Four small studs pull two cast covers against a robot's shoulder, with no screw showing on the covers' faces at these four places. Each stands on its cover's land, at z = 0, over an M4 thread 6.2 mm deep, and enters a 10.2 mm bore in the shoulder that is 16 mm deep from the same plane. An M5 set screw with a 90° cone point comes in from the side, square to the stud, with its axis at z = 8. Tightening it must draw the stud deeper into the bore. An M4 × 16 screw, with a head 7 mm across and 4 high, has to fit in the bore with the stud. At four per arm that is 1,600 a year, in a splashed place.

The stud turns a sideways push into a pull along its own axis, so it has a mushroom shape: a 7 mm neck and a 10 mm head, joined by a 45° flank that matches the set screw's cone. The flank starts at z = 7.5, half a millimetre before the screw's axis. The cone therefore meets the flank before it reaches the neck and has travel left to draw the cover in.

The head ends at z = 11. The M4 screw passes through a 4.5 mm hole, stands on that end and reaches 5 mm into the cover. Its own head ends at z = 15, inside the 16 mm bore. The hole lets the stud lie 0.25 mm off its screw, but the bore leaves the head only 0.1 mm all round, so a stud that is tightened by eye may not enter. The two studs of each cover are therefore screwed tight in a setting plate, with two 10.05 mm holes 120.8 mm apart, as the bores are. The plate lies on the lands and is 12 mm thick, because the heads reach their full width only at z = 9. The screws go in through its holes, and it lifts off over the heads. It leaves each head at most 0.025 mm off its place, of the 0.1 mm that the bore allows. The neck keeps 1.25 mm of wall round the hole, and the cone presses on a small spot, so the stud is C45 steel and not aluminium. It is turned from bar, neck first, drilled and blackened.

The model, in build123d:

```python
"""Cover stud."""

import math
from functools import cache
from typing import NamedTuple
from build123d import *

Z = Vector(0, 0, 1)


def turned(profile, at=Plane.XY):
    """A solid of revolution about the plane's z from (radius, height) corners."""
    return at * Solid.revolve(Face(Wire.make_polygon([(r, 0, z) for r, z in profile])), 360, Axis.Z)


PITCH = {3: 0.5, 4: 0.7, 5: 0.8, 6: 1, 8: 1.25, 10: 1.5}
CLEAR = {3: 3.4, 4: 4.5, 5: 5.5, 6: 6.6}
FINE = 0.75  # pitch of a fine M8 thread
LEAD = 0.5  # lead-in chamfer
POINT = math.tan(math.radians(20))


class Holes(NamedTuple):
    """Drilled, tapped or reamed holes, of full size to `depth`."""
    name: str
    at: list
    axis: Vector
    d: float
    depth: float
    kind: str = "drilled"
    through: bool = True
    over: float = 0
    fine: bool = False
    point: float = POINT

    @property
    def pitch(self):
        return FINE if self.fine else PITCH[self.d]

    @property
    def drill(self):
        return round(self.d - 0.2, 1) if self.kind == "reamed" else round(self.d - (self.pitch if self.kind == "tapped" else 0), 2)

    @property
    def drilled_to(self):
        return self.depth + (0 if self.through or self.kind == "drilled" else 2.5 * self.pitch if self.kind == "tapped" else 1)

    def solids(self):
        r, pilot, end = self.d / 2, self.drill / 2, self.drilled_to
        bottom = [(0, -end)] if self.through else [(0, -end - pilot * self.point), *([(pilot, -end), (pilot, -self.depth)] if pilot < r else [])]
        hole = turned([*bottom, (r, -self.depth), (r, self.over + 0.01), (0, self.over + 0.01)])
        return [Plane(p, z_dir=self.axis) * hole for p in self.at]


def cut(*shapes):
    add(list(shapes), mode=Mode.SUBTRACT, clean=False)


def machine(features):
    """Cuts seats, pockets and holes from the part that is being built."""
    for feature in features:
        if not isinstance(feature, Holes):
            cut(*feature.solids())
    if holes := [solid for feature in features if isinstance(feature, Holes) for solid in feature.solids()]:
        cut(*holes)


def revolve_profile(profile):
    """Turns (radius, height) corners about z, in the part that is being built."""
    with BuildSketch(Plane.XZ) as section:
        Polygon(*profile, align=None)
    revolve(section.sketch, Axis.Z)


def lathe(outside, inside):
    """The section of a turned piece: both lists run from the bottom up."""
    return [*outside, *inside[::-1]]


STUD_D = 10
STUD_NECK = 7
STUD_LONG = 11
STUD_LOCK = 8
TAKE_UP = 0.5


def stud_profile():
    """It stands on the cover's land at z = 0."""
    r, neck, flank = STUD_D / 2, STUD_NECK / 2, STUD_LOCK - TAKE_UP
    return [(neck, 0), (neck, flank), (r, flank + r - neck), (r, STUD_LONG - LEAD), (r - LEAD, STUD_LONG)], [(0, 0), (0, STUD_LONG)]


def stud_holes():
    """The screw has more play here than the head has in its bore, so a setting plate holds both studs of a cover while they are tightened."""
    return [Holes("screw", [Z * STUD_LONG], Z, CLEAR[4], STUD_LONG)]


@cache
def make_stud():
    with BuildPart() as part:
        revolve_profile(lathe(*stud_profile()))
        machine(stud_holes())
    return part.part


result = make_stud()
```
